Each free-running wheel of a small robot needs a holder under the side rail for its axle. The datum is a point on the rail's flat underside, which is 32 mm wide.

Around that point the rail has 3.7 mm holes on a 16 mm circle, for 6-32 screws. The axle lies 16 mm below, square to the rail. It runs in two flanged bronze bushes, 7.92 mm across and 5 mm long. Their flanges bear outward on faces 16 mm to each side of the datum, and the bushes must be free to swivel slightly to find the axle's line.

The wheel's tread is centred 43.5 mm outboard and can press up with 25 N, while the floor drags it sideways with 10 N in turns. Its inner face is 31 mm outboard. The floor is 51 mm below the axle. Indoor use, 40 pieces a year.

Two parallel faces 32 mm apart, hung from a flat, make a short channel with its open side down. I fold it from 2 mm 5052-H32, 32 mm long, and screw its web to the rail with two screws.

Each flange has an 8 mm hole on the axle's line. A fold alone would not put the two holes in line, so both are reamed together afterwards. The bushes are 0.08 mm smaller and sit in only 2 mm of metal, so they can swivel to suit the axle.

The load is small. With the walls' middles 30 mm apart, the tread puts (25 × 58.5 + 10 × 51)/30 = 66 N on the outer seat. Over 7.92 × 2 mm that is 4 MPa.

The rings of 3.7 mm holes appear on all three faces; only two holes in the web are used. The flanges' lower corners are rounded to 3 mm.

The model, in FreeCAD:

```python
"""Idler carrier, drawn upside down: its open side looks toward +z.

x runs along the rail and y along the axle. The origin is on the axle's line, midway between the flanges; the datum on the rail's underside is (0, 0, -16).
"""

import FreeCAD as App
import Part
from FreeCAD import Vector
from math import cos, radians, sin

CHANNEL = 32
HALF = CHANNEL / 2
WALL = 2
BEND_R = 2
CORNER_R = 3
PITCH = 16
BIG_HOLE = 8
SMALL_HOLE = 3.7
RING_R = 8
DOWN = Vector(0, 0, -1)


def ring(x=0, y=0, count=8, start=0, radius=RING_R):
    """Centres of the holes round a large one."""
    turns = [radians(start + 360 * k / count) for k in range(count)]
    return [(x + radius * cos(t), y + radius * sin(t)) for t in turns]


def row(length, pitch, margin):
    """Evenly spaced places along a length that is centred on zero."""
    return [margin - length / 2 + k * pitch for k in range(int((length - 2 * margin) / pitch) + 1)]


def channel_holes(length):
    """Large and small holes of one face of a channel: rings and crosses take turns."""
    big = [(x, 0) for x in row(length, PITCH, HALF)]
    return big, [p for c in big[::4] for p in ring(*c)] + [p for c in big[2::4] for p in ring(*c, count=4)]


def holes(normal, big, small):
    """Cylinders through the wall whose outer face looks along normal."""
    across = normal.cross(Vector(1, 0, 0))
    return [
        Part.makeCylinder(d / 2, WALL, normal * HALF + Vector(x, 0, 0) + across * y, normal * -1)
        for centres, d in ((big, BIG_HOLE), (small, SMALL_HOLE))
        for x, y in centres
    ]


def bend_edges(shape, side):
    """The two edges along x at y = +-side, z = -side."""
    return [
        e for e in shape.Edges
        if abs(abs(e.CenterOfMass.y) - side) < 1e-4 and abs(e.CenterOfMass.z + side) < 1e-4
    ]


length = CHANNEL

inner = HALF - WALL
corners = [
    (-HALF, HALF), (-HALF, -HALF), (HALF, -HALF), (HALF, HALF),
    (inner, HALF), (inner, -inner), (-inner, -inner), (-inner, HALF),
]
points = [Vector(-length / 2, y, z) for y, z in corners]
section = Part.Face(Part.makePolygon(points + points[:1]))
piece = section.extrude(Vector(length, 0, 0))
piece = piece.makeFillet(BEND_R + WALL, bend_edges(piece, HALF))
piece = piece.makeFillet(BEND_R, bend_edges(piece, inner))

tips = [e for e in piece.Edges if abs(e.Length - WALL) < 1e-4 and e.CenterOfMass.z > HALF - WALL]
piece = piece.makeFillet(CORNER_R, tips)

for face in (DOWN, Vector(0, 1, 0), Vector(0, -1, 0)):
    piece = piece.cut(holes(face, *channel_holes(length)))

result = piece
Part.show(result)
```
